Main plate of a 58 kg delivery robot's base, where weight helps. Origin: robot axis, underside; x sideways, y rearward, mm.

Below: castors, trail 18, at (±111, ±145), M5 on 48 squares, up to 285 N each; M6 screws to spacers at (±60.5, ±60), (±38, −189); strap brackets, M4 (±63, 166/180); battery plugs rising at (−16, 167), (18, 167); light strip, radius 227–235, lead (−122, −196).

Through it: moving wheel units, x ±119 to ±203, y −86 to 96, leads at (±130, −100); 11 mm sensors at (±74, −203), (±72, 210), (±174, −122), M3 at ±13 in x.

Above: side plates, M6 (±98, 0/±60); jacks, M5 (±109.5/±153.5, 138); M4 for driver (±69, −140/−84), camera (±20, −177), panel (±40, 203), skirt brackets (±176, 107/121); M3 board pillars (0/±80.5, 36.5/137.5), (48, 107), (0/±50.5, −42.5/12.5).

Covers leave radius 239 and y −223. 2,000 yearly.

Nearly everything in the base screws to this plate, so it has to be thick enough to hold threads. At 6 mm an M6 screw gets six turns and no nuts are needed. Steel S235 also puts weight where the robot wants it. The plate is laser cut, drilled and tapped in a jig, and zinc plated.

Bending is mild. A castor's wheel trails by 18 mm, so its 285 N acts up to 103 mm from the row of holes at y = 60. Half the plate there leaves 104 mm of width between the wheel openings, so 285 × 103 / (104 × 6² / 6) = 47 MPa.

The wheel openings run from x 117 to 207 and y −90 to 98, which leaves 2 to 4 mm round the moving units, but 1.5 mm at the rounded inner rear corners, where the units reach only y 92.4. A small bay in front of each lets the motor's lead rise. Outside the rear corners of the openings the rim narrows to about 10 mm.

One 80 × 38 mm window passes both battery plugs. The outline is a 236 mm radius with a flat at the front, 2 mm clear of the cover there.

The model, in build123d:

```python
"""Chassis plate."""

from math import atan2, cos, degrees, radians, sin
from build123d import *

JACK_Y = 156
CHASSIS_Z, CHASSIS_T, CHASSIS_R, CHASSIS_FLAT = 96, 6, 236, 15  # the flat clears the camera's recess
BASE_Z = 248
DECK_T = 5
UPRIGHT_L = 249
WAIST_Z = 279
CHASSIS_TOP = CHASSIS_Z + CHASSIS_T
WAIST_TOP = WAIST_Z + DECK_T
CARGO_Z = WAIST_TOP + UPRIGHT_L
CARGO_TOP = CARGO_Z + DECK_T
TOP_Z = CARGO_TOP + UPRIGHT_L
TOP_TOP = TOP_Z + DECK_T
SIDE_X = 116
FLANGE_X = 98
BRACKET_HOLES = (16, 30)
CLEAR = {3: 3.4, 4: 4.5, 5: 5.5, 6: 6.6}  # clearance holes; a hole of the nominal size is tapped
STANDOFF_HOLE = 4.2
CARRIAGE_X = 131.5
JACK_HOLE = (22, 18)
CASTER_PITCH = 48


def polar(r, angle):
    """A point at an angle from the front, toward +x."""
    return r * sin(radians(angle)), -r * cos(radians(angle))


def corners(x, y, at=(0, 0)):
    return [(at[0] + i * x, at[1] + j * y) for j in (-1, 1) for i in (-1, 1)]


def pair(x, y):
    return [(-x, y), (x, y)]


CASTERS = corners(111, 145)
CASTER_HOLES = [p for at in CASTERS for p in corners(CASTER_PITCH / 2, CASTER_PITCH / 2, at)]
SIDE_HOLES_Y = (-60, 0, 60)
SIDE_HOLES = [p for y in SIDE_HOLES_Y for p in pair(FLANGE_X, y)]
TRAY_SPACERS = corners(60.5, 60) + pair(38, -189)  # four guide the battery, two stop it
BATTERY_Y, BATTERY, PLUG_WINDOW_Y, PLUG_WINDOW = 4, (102, 370, 62), 167, (80, 38)  # the pack slides out to the rear
PAD_T = 10
STRAP_Y = BATTERY_Y + BATTERY[1] / 2 + 0.7 * PAD_T
DRIVER_AT = (0, -112)
DRIVER_HOLES = (69, 28)
DROP_SENSORS, DROP_HOLE = pair(74, -203) + pair(72, 210) + pair(174, -122), 13  # at the front rim, at the rear rim, and ahead of the drive wheels
CAMERA_FEET = pair(20, -177)
PANEL_FEET = pair(40, 203)
GLOW_LEAD = polar(231, -32)
POWER_AT, POWER_PCB, POWER_PROP = (0, 87), (170, 110), (48, 20)
CONTROL_AT, CONTROL_PCB = (0, -15), (110, 64)
PCB_MARGIN, PCB_SPAN = 4.5, 100
FRONT_SKIRT_BRACKETS = [(x, y, BASE_Z, -1) for x, y in pair(175, -118)]
REAR_SKIRT_BRACKETS = [(x, y, BASE_Z, -1) for x, y in pair(125, 172)] + [(x, y, CHASSIS_TOP, 1) for x, y in pair(176, 137)]
FRONT_SHELL_BRACKETS = [(x, y, WAIST_TOP, 1) for x, y in pair(112, -162)] + [(x, y, CARGO_Z, -1) for x, y in pair(112, -143)]
REAR_SHELL_BRACKETS = ([(x, y, WAIST_TOP, 1) for x, y in pair(90, 175)] + [(x, y, CARGO_Z, -1) for x, y in pair(90, 158)]
                       + [(x, y, TOP_TOP, 1) for x, y in pair(70, 168)])
STRAP_BRACKETS = [(x, y, CHASSIS_Z, -1) for x, y in pair(63, STRAP_Y)]
CUT = Mode.SUBTRACT


def holes(d, at):
    with Locations(at):
        Circle(d / 2, mode=CUT)


def bracket_holes(brackets, z):
    return [(x, y - reach * (1 if y > 0 else -1)) for x, y, level, _ in brackets if level == z for reach in BRACKET_HOLES]


def board_holes(size, at=(0, 0)):
    x, y = size[0] / 2 - PCB_MARGIN, size[1] / 2 - PCB_MARGIN
    return corners(x, y, at) + (beside([at], 0, y) if size[0] > PCB_SPAN else [])


def beside(points, x, y):
    """Two holes for each point, one to each side of it."""
    return [(u + way * x, v + way * y) for u, v in points for way in (-1, 1)]


SKIRT_BRACKETS, SHELL_BRACKETS = FRONT_SKIRT_BRACKETS + REAR_SKIRT_BRACKETS, FRONT_SHELL_BRACKETS + REAR_SHELL_BRACKETS
BRACKETS = SKIRT_BRACKETS + SHELL_BRACKETS + STRAP_BRACKETS
POWER_HOLES = [*board_holes(POWER_PCB), POWER_PROP]
BASE_BOARDS = [(POWER_AT[0] + x, POWER_AT[1] + y) for x, y in POWER_HOLES] + board_holes(CONTROL_PCB, CONTROL_AT)
DROP_FEET = beside(DROP_SENSORS, DROP_HOLE, 0)
JACK_FEET = beside(pair(CARRIAGE_X, JACK_Y - JACK_HOLE[1]), JACK_HOLE[0], 0)


def flatted(r):
    """A disc with the chassis plate's flat at the front."""
    with BuildSketch() as disc:
        with Locations(Rot(0, 0, -90)):
            Circle(r)
        with Locations((0, -r)):
            Rectangle(2 * r, 2 * CHASSIS_FLAT, mode=CUT)
        fillet(disc.vertices(), r / 3)
    return disc.sketch


with BuildSketch() as wheel_room:  # with a bay at the front for the motor's lead
    for s in (-1, 1):
        Polygon(*[(s * x, y) for x, y in ((SIDE_X + 1, -110), (152, -110), (152, -90), (207, -90), (207, 98), (SIDE_X + 1, 98))][::s], align=None)
    fillet(wheel_room.vertices(), 8)
with BuildPart() as part:
    with BuildSketch():
        add(flatted(CHASSIS_R))
        add(wheel_room.sketch, mode=CUT)
        with Locations((0, PLUG_WINDOW_Y)):
            RectangleRounded(*PLUG_WINDOW, 8, mode=CUT)
        with Locations(Pos(GLOW_LEAD) * Rot(0, 0, degrees(atan2(GLOW_LEAD[1], GLOW_LEAD[0]))) * Pos(5, 0)):
            SlotOverall(19, 9, mode=CUT)
        holes(12, DROP_SENSORS)
        holes(CLEAR[6], TRAY_SPACERS)
        holes(6, SIDE_HOLES)
        holes(5, CASTER_HOLES + JACK_FEET)
        holes(STANDOFF_HOLE, BASE_BOARDS)
        holes(4, corners(*DRIVER_HOLES, DRIVER_AT) + CAMERA_FEET + PANEL_FEET + bracket_holes(BRACKETS, CHASSIS_Z) + bracket_holes(BRACKETS, CHASSIS_TOP))
        holes(3, DROP_FEET)
    extrude(amount=CHASSIS_T)

result = part.part
```
